Inside a robot's shoulder drive, a guide must lead two 0.75 mm² power wires and a signal pair through a rotor shaft of 9 mm bore that spins at 1,500 rpm, while the guide itself turns only with the joint, through about 232 degrees from stop to stop. Measured from its front end, it is held in a hub bore of 8.05 mm for the first 18.5 mm, runs in an 8 mm lip seal from 22.5 to 25.5 mm, passes the shaft up to 72.8 mm, and carries a two-pole encoder magnet of 8.05 mm bore from 75.5 to 77.5 mm. Grease lies round the seal, and 120 are needed a year.

Hub, seal and magnet all ask for 8 mm outside, which leaves 0.5 mm all round in the spinning shaft. Stock tube of that size is sawn to 77.5 mm, so that it ends flush with the magnet. Sawing alone is not enough: drawn tube may come 0.1 mm over size, too thick for the 8.05 mm bores, and its lengthwise draw marks would lead grease out under the lip. So it is ordered to 8 h11, which is 7.91 to 8.00 mm. After tumbling, the stretch from 20 to 28 mm behind the front end is polished to Ra 0.2 to 0.8 µm as the tube spins, with emery cloth that is not moved along it. A tube of 7.91 mm has 0.14 mm of play in the hub, and could lean by 0.48 mm at the shaft's rear end, where 0.55 mm is free; the magnet would run as far off centre. So three strips of 0.4 mm shim, pushed in between tube and shaft from the rear, keep it central while its glue sets in the hub, and are drawn out before the magnet goes on.

The material follows from the magnet. Its field is read by a sensor to find the joint's angle, and a tube of ordinary steel inside the ring would draw part of that field away. Stainless 304 is practically non-magnetic, and it does not rust under the seal's lip.

A 1 mm wall leaves a 6 mm bore. The four wires make a bundle of roughly 4 mm, so they can still twist as the joint turns. Tumbling after the cut takes the burrs off both ends, where the wires bend over the edge.

The model, in CadQuery:

```python
"""Shoulder wire tube. It stands on z = 0 with its rear end; its front end is up."""

import cadquery as cq

SHOULDER_STACK = -43  # the stator's front, from the tube's front end, negative to the rear
SHOULDER_BRAKE = 11  # its length
WIRE_TUBE_D = 8
WIRE_TUBE_WALL = 1
OUTPUT_MAGNET_Z = -23.5  # the magnet's rear face, from the stator's front, without the brake's length


def wire_tube_length(stack, brake):
    return -stack - OUTPUT_MAGNET_Z + brake


bore = WIRE_TUBE_D - 2 * WIRE_TUBE_WALL
outside = WIRE_TUBE_D
thick = wire_tube_length(SHOULDER_STACK, SHOULDER_BRAKE)

result = cq.Workplane("XY").circle(outside / 2).circle(bore / 2).extrude(thick)
```
